Two toothed rings in a turret lock must stand level, because 0.01 mm of difference shifts about 4 kN from one to the other. Your part fills the gap under the outer one and sets its height.

The gap is nominally 2 mm. The parts around it can make it 0.17 mm less or 0.37 mm more, and it is gauged on each unit. Both neighbours are flat and 250 mm across. A 204 mm pilot passes through the middle. Each neighbour presses an O-ring on you, between diameters 208 and 212, and a small one round the coolant way.

These also pass through:
- eight M10 screws on a 226 mm circle, from 22.5°
- two 10 mm dowels on that circle, at 45° and 225°, all angles counted from the working side downward
- coolant in a 6 mm way, 112 mm to the working side and 16 mm up

Coolant and oil mist reach the outer edge. Make 200 a year.

A pack of shims would add joints for the coolant to creep through, so this is one solid ring. It is laser cut from C45 and ground flat and parallel. It is finished at 2 but supplied 0.4 thicker. That covers the largest gap, 2.37, and the fitter grinds it to the one he has gauged.

The ring only sets height, so nothing in it may locate. Its 205.5 bore clears the pilot by 0.75 a side, yet still backs both O-rings. The screw holes are 11 and the dowel holes 10.4, so the dowels line up the two neighbours and not this ring. The coolant hole keeps the full 6 of the way.

The model, in build123d:

```python
"""Fitting ring. Origin: the middle of the face that the outer toothed ring seats on; x points to the working side, y down, z away from that toothed ring.
With the lock ring, whose teeth span both toothed rings, lightly clamped on the inner one alone, the outer one is laid in its teeth: this ring is ground to the gap under it.
It is right when the turret's shaft stays still along its own axis, within 0.01, as the full pressure comes on."""

from build123d import *

CLEAR = {3: 3.4, 4: 4.5, 5: 5.5, 6: 6.6, 8: 9, 10: 11}
DOWN = (0, 0, -1)
COOLANT_D, COOLANT_OFF, COOLANT_R = 6, 16, 112
NECK_D = 250
FITTING_ID = 205.5
FITTING_T = 2
FITTING_PIN_WAY = 10.4
FIXED_PCD = 226


def spot(at, out):
    """A place on a face, its z pointing out of the metal."""
    return Plane(at, z_dir=out).location


def circle(pcd, count, start=0, z=0, out=DOWN):
    """Places on a bolt circle of a round piece; DOWN is its front."""
    return [Rot(0, 0, start + 360 * k / count) * spot((pcd / 2, 0, z), out) for k in range(count)]


FIXED_BOLTS, FIXED_DOWELS = (FIXED_PCD, 8, 22.5), (FIXED_PCD, 2, 45)
NECK_OUTLET = spot((COOLANT_R, -COOLANT_OFF, 0), DOWN)


def turned(*rows, mode=Mode.ADD):
    """Revolves a closed half section of (diameter, z) about z; a third number chamfers that corner, or rounds it if negative."""
    at, edges, points = [Vector(row[0] / 2, row[1]) for row in rows], [sum(row[2:]) for row in rows], []
    for k, edge in enumerate(edges):
        points += [at[k] + (at[n % len(at)] - at[k]).normalized() * edge for n in (k - 1, k + 1)] if edge > 0 else [at[k]]
    with BuildSketch(Plane.XZ) as half:
        Polygon(*points, align=None)
        for corner, edge in zip(at, edges):
            if edge < 0:
                fillet(half.vertices().sort_by_distance(corner)[0], -edge)
    return revolve(half.sketch, Axis.Z, mode=mode)


def drill(places, *steps, point=True):
    """Stepped holes of (diameter, depth); the last step ends in the drill's point."""
    rows, top = [(0, 0)], 0
    for d, depth in steps:
        rows, top = rows + [(d, -top), (d, -depth)], depth
    tool = turned(*rows, (0, -top - 0.3 * steps[-1][0] * point), mode=Mode.PRIVATE)
    add([place * tool for place in places], mode=Mode.SUBTRACT)


def bore(places, *steps):
    drill(places, *steps, point=False)


def oblong(x0, x1, z0, z1):
    return [(x0, z0), (x1, z0), (x1, z1), (x0, z1)]


with BuildPart() as ring:
    turned(*oblong(FITTING_ID, NECK_D, 0, FITTING_T))
    bore(circle(*FIXED_BOLTS), (CLEAR[10], FITTING_T))
    bore(circle(*FIXED_DOWELS), (FITTING_PIN_WAY, FITTING_T))
    bore([NECK_OUTLET], (COOLANT_D, FITTING_T))

result = ring.part
```
